The battery of a small tracked robot slides in from behind, and this hatch keeps it there and carries two switches. The datum is the middle of the frame's rear face at axle height. The frame is 44 mm wide and 47.5 mm high above the datum. A plate on each of its sides runs on to 16.6 mm behind the face, so the hatch must fit within the 44 mm. The battery, 34 mm wide, stands from 22 to 46 mm high and ends 4.5 mm inside the face. Its leads and those of the switches come out of the frame less than 35 mm high. M3 inserts sit 15 mm to either side, 6 mm up and 5.5 mm behind the face; a plug holder reaches 13.3 mm behind it. On top go a rocker switch with a 19 × 12.7 mm body and a 21 × 15 mm flange, and a stop button with an M8 bush, a 13 mm head and 7.5 mm height. A 5.5 mm cable passes over the centre line, its axis at 60.5 mm, and must not press either. The tracks end 25 mm behind the face. Two a year.

A hollow box with switch openings, fins and screw bosses suits sintering in PA12, which needs no tools for two pieces. It reaches 18.5 mm behind the frame, so the tracks still meet an obstacle first. The walls are 1.6 mm thick and the roof with the switches 2.4 mm.

A buffer 30 mm wide and 4.5 mm long meets the battery's end. It stands on a cross beam tied to roof and side walls, so a battery thrown backward doesn't load one thin wall.

Three fins and a rear wall rise 9 mm above the roof. The stop button's head ends 1.5 mm below their tops, and the cable passes 1.2 mm above them, so a dragged cable rides over both switches. A finger still reaches the button in its well of about 17 × 17 mm.

Two M3 screws with sunk heads open the hatch. Ribs tie their bosses to the side walls.

CAD program (FreeCAD, mm):

```python
"""Rear cover. Battery hatch. The main switch and the stop button stand on top, between fins that keep the cable off them.

X runs rearward from midway between the axles, Y up from axle height, Z to the robot's left; the brief's datum is at X = 90.5."""

import math
import FreeCAD as App
import Part
from FreeCAD import Vector

LOOSE = 0.3
CLEAR = {2: 2.4, 2.2: 2.6, 2.5: 2.9, 2.9: 3.3, 3: 3.4}
SPINE_HALF = 22
SPINE_END = 90.5
SPINE_TOP = 47.5
BATTERY = (105, 24, 34)
BATTERY_FRONT = -19
BATTERY_REAR = BATTERY_FRONT + BATTERY[0]
GUARD_HIGH = 9
REAR_END, REAR_LOW, REAR_SCREWS, REAR_BOSS, SWITCH_X, ROCKER_Z, STOP_Z, COVER_WALL, COVER_TOP = 109, 3, [(-15, 6), (15, 6)], 96, 100, -9, 12, 1.6, 2.4
BUFFER_LOW = 35.5  # the leads pass under the hatch's buffer


def pad(points, z0, z1):
    """Extrudes a polygon between two heights; a third number is that corner's own radius."""
    corners = [Vector(p[0], p[1], z0) for p in points]
    solid = Part.Face(Part.makePolygon(corners + corners[:1])).extrude(Vector(0, 0, z1 - z0))
    for p in points:
        if len(p) > 2:
            middle = Vector(p[0], p[1], (z0 + z1) / 2)
            solid = solid.makeFillet(p[2], [e for e in solid.Edges if e.CenterOfMass.distanceToPoint(middle) < 1e-4])
    return solid


def block(x0, x1, y0, y1, z0, z1):
    z0, z1 = sorted((z0, z1))
    return Part.makeBox(x1 - x0, y1 - y0, z1 - z0, Vector(x0, y0, z0))


def rods(d, x0, x1, at):
    """Cylinders along X at points (Y, Z)."""
    return [Part.makeCylinder(d / 2, x1 - x0, Vector(x0, y, z), Vector(1, 0, 0)) for y, z in at]


half, wall, low, fin, guard = SPINE_HALF - 0.2, COVER_WALL, -8, 1.4, SPINE_TOP + GUARD_HIGH
screws = [(y, z) for z, y in REAR_SCREWS]

cover = pad([(SPINE_END, low), (REAR_BOSS + 4, low, 2), (REAR_END, REAR_LOW, 4), (REAR_END, guard, 1), (SPINE_END, guard, 3)], -half, half)
for z0, z1 in ((fin - half, ROCKER_Z + 10.7), (ROCKER_Z + 10.7 + fin, half - fin)):
    cover = cover.cut(block(SPINE_END, REAR_END - fin, SPINE_TOP, guard, z0, z1))
cover = cover.cut(pad([(SPINE_END, low + wall), (REAR_BOSS + 3.2, low + wall), (REAR_END - wall, REAR_LOW + 1), (REAR_END - wall, SPINE_TOP - COVER_TOP),
                       (SPINE_END, SPINE_TOP - COVER_TOP)], wall - half, half - wall))

bosses = rods(8.6, REAR_BOSS, REAR_END - 1, screws)
for y, z in screws:
    bosses.append(block(REAR_BOSS, REAR_END - 1, y - 1, y + 1, z, math.copysign(half, z)))
cover = cover.fuse(bosses).removeSplitter()
for hole in rods(CLEAR[3], REAR_BOSS, REAR_END, screws) + rods(6.2, REAR_BOSS + 3, REAR_END, screws):
    cover = cover.cut(hole)

# a broad buffer keeps the battery in; it stands on a beam that the roof and both walls carry
beam = block(SPINE_END, SPINE_END + wall, BUFFER_LOW, SPINE_TOP - COVER_TOP, -half, half)
buffer = block(BATTERY_REAR, SPINE_END, BUFFER_LOW, SPINE_TOP - COVER_TOP, 2 - BATTERY[2] / 2, BATTERY[2] / 2 - 2)
buffer = buffer.makeFillet(2, [e for e in buffer.Edges if abs(e.Length - (SPINE_END - BATTERY_REAR)) < 1e-4])
cover = cover.fuse([beam, buffer]).removeSplitter()

cover = cover.cut(block(SWITCH_X - 6.5, SWITCH_X + 6.5, SPINE_TOP - COVER_TOP, SPINE_TOP, ROCKER_Z - 9.65, ROCKER_Z + 9.65))
cover = cover.cut(Part.makeCylinder((8 + LOOSE) / 2, COVER_TOP, Vector(SWITCH_X, SPINE_TOP - COVER_TOP, STOP_Z), Vector(0, 1, 0)))

result = cover.removeSplitter()
Part.show(result)
```
